Turn an optical platform at 1/180 of its input speed. The input is a steel single-start, right-hand worm: pitch diameter 8, outside 8.6, root 6.8, module 0.4, pressure angle 20°, with its axis 40 mm from the platform's and level with the middle of this gear. A spring presses it into mesh. The gear lies on a hub with a Ø56.98 pilot and a Ø67.5 flange; a Ø67 platform face clamps it 4 mm higher. Eight M2.5 screws on Ø62 and a 2 mm dowel, 11.25° from one of them, pass through. The housing around it is Ø75. It carries 1 N m at up to 40°/s, greased, and its teeth must run true to 0.01 mm. Make 300 a year.

One start and 180:1 mean 180 teeth, and module 0.4 makes the pitch diameter 72. The tooth force at 1 N m is 1,000/36 = 28 N. Phosphor bronze runs well against the steel worm.

Straight teeth would touch the worm at a point. This rim has a throat of 3.6 mm radius about the worm's axis and is hobbed by radial feed, so each tooth bears along a line over the 4 mm face. Both tips have 0.2 of room, which lets the spring follow 0.06 of wear on each flank.

Bore, seat face and throat are turned in one chucking, and the teeth are hobbed on that bore and face. The Ø57 bore leaves 0.02 of play on the pilot for truing the teeth by dial gauge. The screw holes are 2.9 and the dowel hole 2.2, so neither forces the wheel off centre.

The part in CadQuery (millimetres):

```python
"""Worm wheel. Throated, and hobbed by radial feed, so that each tooth wraps the worm and bears along a line."""

import math
import cadquery as cq

EDGE = 0.3  # edge breaks
CLEARANCE = {2: 2.3, 2.5: 2.9, 4: 4.5}
MODULE, TEETH, PRESSURE_ANGLE, BACKLASH = 0.4, 180, 20, 0.02
WORM_PD = 8  # a lead angle of 2.9 degrees locks itself, and the 8.6 thread passes through the Ø9 housing bore in which the worm's bearings sit
WHEEL_PD = MODULE * TEETH
LEAD = math.pi * MODULE
WORM_X = -(WHEEL_PD + WORM_PD) / 2
HOB_D, THROAT_R = WORM_PD + 2.5 * MODULE, WORM_PD / 2 - MODULE  # the wheel's roots and tips are arcs about the worm's axis
TIP_ROOM = 0.2  # over the tips of both, so that the spring can follow 0.06 of wear on each flank
WORM_ROOT_D = 2 * (THROAT_R - TIP_ROOM)
WHEEL_D, WHEEL_FACE = 73.4, 4
SCREW_PCD, SCREWS, SCREW_START = 62, 8, 22.5
DOWEL_SLIP_D = 2.2
DOWEL_ANGLE = 33.75
COLLAR_D = 57
HOLE_LEAD_IN = 0.15


def polar(radius, angle):
    return radius * math.cos(math.radians(angle)), radius * math.sin(math.radians(angle))


def half_section(profile):
    """The half section of a round piece, from (diameter, z) corners."""
    return cq.Workplane("XZ").polyline([(d / 2, z) for d, z in profile]).close()


def gap_section(height):
    """The gap that a hob of the worm's own shape generates on +x, at this height above the worm's axis."""
    rake, rise = math.tan(math.radians(PRESSURE_ANGLE)), LEAD / (2 * math.pi)

    def flank(radius, side):
        inward = math.sqrt(radius ** 2 - height ** 2)
        along = side * ((LEAD / 2 + BACKLASH) / 2 - (radius - WORM_PD / 2) * rake) + rise * math.atan2(height, inward)
        slope = -side * rake * inward / radius - rise * height / radius ** 2
        x, y = -WORM_X - inward, (WORM_PD / 2 - inward) / slope  # where this point of the hob cuts: its normal meets the pitch point
        return (*polar(math.hypot(x, y), math.degrees(math.atan2(y, x) - (y - along) / (WHEEL_PD / 2))), height)

    left, right = [[flank(radius, side) for radius in (HOB_D / 2, WORM_PD / 2, WORM_ROOT_D / 2)] for side in (-1, 1)]
    return cq.Wire.assembleEdges([
        cq.Edge.makeThreePointArc(*[cq.Vector(*p) for p in left]),
        cq.Edge.makeLine(cq.Vector(*left[-1]), cq.Vector(*right[-1])),
        cq.Edge.makeThreePointArc(*[cq.Vector(*p) for p in right[::-1]]),
        cq.Edge.makeLine(cq.Vector(*right[0]), cq.Vector(*left[0])),
    ])


gap = cq.Solid.makeLoft([gap_section(k / 2 * (WHEEL_FACE / 2 + 0.1)) for k in range(-2, 3)])
middle = cq.Vector(0, 0, WHEEL_FACE / 2)
throat = cq.Solid.makeTorus(-WORM_X, THROAT_R, middle, cq.Vector(0, 0, 1))
gaps = cq.Compound.makeCompound(
    [gap.moved(cq.Location(middle, cq.Vector(0, 0, 1), (k + 0.5) * 360 / TEETH)) for k in range(TEETH)]
)

wheel = (
    half_section([(COLLAR_D + 1, 0), (WHEEL_D, 0), (WHEEL_D, WHEEL_FACE), (COLLAR_D + 2 * EDGE, WHEEL_FACE), (COLLAR_D, WHEEL_FACE - EDGE), (COLLAR_D, 0.5)])
    .revolve(360, (0, 0, 0), (0, 1, 0))
    .cut(throat)
    .cut(gaps)
)
wheel = (
    wheel.copyWorkplane(cq.Workplane("XY", origin=(0, 0, WHEEL_FACE)))
    .polarArray(SCREW_PCD / 2, SCREW_START, 360, SCREWS)
    .cskHole(CLEARANCE[2.5], CLEARANCE[2.5] + 2 * HOLE_LEAD_IN, 90)
    .pushPoints([polar(SCREW_PCD / 2, DOWEL_ANGLE)])
    .cskHole(DOWEL_SLIP_D, DOWEL_SLIP_D + 2 * HOLE_LEAD_IN, 90)
)

result = wheel
```
